**Job:** hold off stray light in a toy robot's gesture sensor. Light from two infrared emitters must reach the receiver between them only by way of the child's hand.

**Neighbours,** with the circuit board's front face as datum:
- Emitter, receiver, emitter in a row, 10 mm apart. Each is 5 mm round and 8.6 long, with a 5.8 mm foot 1 mm high.
- The chest wall has three holes of 8.25 mm in line with them. Its outer face is about 11 mm from the board at the middle hole and 10 at the outer two, and it is curved.
- Two 2 mm screws hold the board to bosses in the chest, 7.3 mm above the row and 10 mm to each side. The bosses end 1.2 mm before the board.

**Other needs:** the mouths are seen from outside and should look finished. Wavelength 940 nm. 100,000 a year.

Three separate tubes would each need holding, so I join them on one plate and let the board's own screws clamp it.

The plate is 1.2 mm thick, which fills the space between the board and the chest's bosses. It is 29.2 mm long and 9.2 high, with two lobes reaching up to the screws.

Each tube is 8.2 mm outside at the plate and has a bore of about 6. That leaves a wall of about 1 mm on each tube between emitter and receiver, along the whole 8.6 mm that these stand out from the board. The tubes run on through the chest wall and are cut to its curve, 0.05 mm below the surface, so the light is shielded up to the mouth. A wider step, 0.8 mm deep, finishes each mouth and leaves about 0.6 mm of wall there.

The bores alone would be too tight for the feet. At the board a bore is 5.9 mm, which would leave the 5.8 mm foot 0.05 mm all round, but legs of 0.6 mm in holes of 0.8 let a foot be soldered 0.1 mm off its place, and then the plate couldn't lie flat on the board. So each bore has a recess for the foot in the back of the plate, 6.4 mm wide and 2 deep. That leaves 0.3 mm all round: 0.1 for the legs, and 0.1 each for board and plate, whose 2.2 mm holes have that play on the 2 mm screws. The foot takes up 1 mm of the depth, and the rest is room for a sensor that is soldered a little off the board. The recess runs 0.8 mm on into the tube, whose wall is still 0.9 mm there.

The material is black ABS, injection moulded. The pigment has to be carbon black, since some black dyes let 940 nm through. The tubes stand in the core half and taper forward for release. The recesses widen backward, and the other half forms them.

The part in FreeCAD (millimetres):

```python
"""Sensor bezel. It looks along -y, with z up. The origin is the torso's: the board's front face lies at y = -17.4, and the row of sensors at z = 15.5."""

import math
import FreeCAD as App
import Part
from FreeCAD import Vector

FINE_DRAFT = 0.6
SCREW_HOLE = 2.2
BOSS = 4.2
BELLY = [(0, 18.5, 18.2, 18.5, 2.3), (2.5, 22, 21.5, 22, 2.3), (6.5, 25.1, 24.4, 25.4, 2.4), (12, 27.4, 26.5, 27.8, 2.4), (18, 28.3, 27.3, 28.8, 2.4),
         (25, 27.9, 26.6, 28.4, 2.4), (32, 26.7, 25.3, 27.1, 2.4), (39, 24.9, 23.7, 25.1, 2.4), (47, 22.2, 21.4, 22.3, 2.4)]
CHEST_STEP = (0.6, 1.3, 0.5)  # how far the chest stands out at the sides, in front and behind
SENSOR_Z, SENSOR_PITCH, SENSOR_D, SENSOR_BORE, SENSOR_STEP = 15.5, 10, 8.2, 6, (6.7, 0.8)
SENSORS = [(k * SENSOR_PITCH, SENSOR_Z) for k in (-1, 0, 1)]
FOOT_RECESS = (6.4, 2)  # diameter and depth, for a sensor's foot of 5.8 by 1
CHEST_Y, CHEST_SCREWS = -17.4, [(10, 22.8), (-10, 22.8)]
Y = Vector(0, 1, 0)


def slope(degrees):
    return math.tan(math.radians(degrees))


def polar(radius, degrees):
    return radius * math.cos(math.radians(degrees)), radius * math.sin(math.radians(degrees))


def post(at, way, d, length, draft=FINE_DRAFT):
    """A boss or a hole, d across at its start, that widens by the draft along its way."""
    return Part.makeCone(d / 2, d / 2 + length * slope(draft), length, Vector(*at), way)


def slot(a, b, d, thickness):
    """A slot d wide between the centres a and b, extruded along -y."""
    along = (b - a).normalize() * (d / 2)
    side = along.cross(Y)
    outline = [Part.LineSegment(a + side, b + side), Part.Arc(b + side, b + along, b - side),
               Part.LineSegment(b - side, a - side), Part.Arc(a - side, a - along, a + side)]
    return Part.Face(Part.Wire([c.toShape() for c in outline])).extrude(-Y * thickness)


def oval(z, half, low, high, full, start=97.5):
    """A section that is an ellipse at fullness 2 and squarer above."""
    points = []
    for k in range(24):
        u, v = polar(1, start + 15 * k)
        r = (abs(u) ** full + abs(v) ** full) ** (-1 / full)
        points.append(Vector(half * r * u, (high if v > 0 else low) * r * v, z))
    curve = Part.BSplineCurve()
    curve.interpolate(Points=points, PeriodicFlag=True, Parameters=[float(k) for k in range(25)])
    return Part.Wire([curve.toShape()])


def inset_rows(rows, inset, sizes, flat=(False, False)):
    """The rows of a surface that lies inset under the given one; a flat end moves in by the inset too."""
    out = []
    for k, row in enumerate(rows):
        a, b = rows[max(k - 1, 0)], rows[min(k + 1, len(rows) - 1)]
        lean = math.atan2(b[1] - a[1], b[0] - a[0])
        end = (k == 0) - (k == len(rows) - 1)
        if end and not flat[end < 0]:
            along, radial = 0, inset / math.cos(lean)
        elif end:
            along, radial = end * inset, inset * (1 - abs(math.sin(lean))) / math.cos(lean)
        else:
            along, radial = inset * math.sin(lean), inset * math.cos(lean)
        out.append((row[0] + along, *(v - radial for v in row[1:1 + sizes]), *row[1 + sizes:]))
    return out


def torso_form(inset, step=(0, 0, 0)):
    rows = [(z, half + step[0], front + step[1], back + step[2], full) for z, half, front, back, full in BELLY]
    sections = [oval(*row) for row in inset_rows(rows, inset, 3, (True, False))]
    return Part.makeLoft(sections, True, False, False, 8)


barrels = Part.makeCompound([post((x, CHEST_Y, z), -Y, SENSOR_D, 13, -FINE_DRAFT) for x, z in SENSORS])
barrels = barrels.common(torso_form(0.05, CHEST_STEP))

# the plate that the board's screws clamp
plate = slot(Vector(-SENSOR_PITCH, CHEST_Y, SENSOR_Z), Vector(SENSOR_PITCH, CHEST_Y, SENSOR_Z), SENSOR_D + 1, 1.2)
plate = plate.multiFuse([slot(Vector(x, CHEST_Y, z - 4), Vector(x, CHEST_Y, z), BOSS + 0.8, 1.2) for x, z in CHEST_SCREWS])
for x, z in CHEST_SCREWS:
    plate = plate.cut(Part.makeCylinder(SCREW_HOLE / 2, 3.2, Vector(x, CHEST_Y + 1, z), -Y))

bezel = plate.multiFuse(barrels.Solids).removeSplitter()
for x, z in SENSORS:
    bezel = bezel.cut(post((x, CHEST_Y, z), -Y, SENSOR_BORE - 0.1, 13))
    bezel = bezel.cut(post((x, CHEST_Y - FOOT_RECESS[1], z), Y, *FOOT_RECESS))  # room for the feet

# the step inside each mouth
inner = torso_form(SENSOR_STEP[1], CHEST_STEP)
for x, z in SENSORS:
    bezel = bezel.cut(post((x, CHEST_Y - 6, z), -Y, SENSOR_STEP[0] - 0.1, 7).cut(inner))

result = bezel
Part.show(result)
```
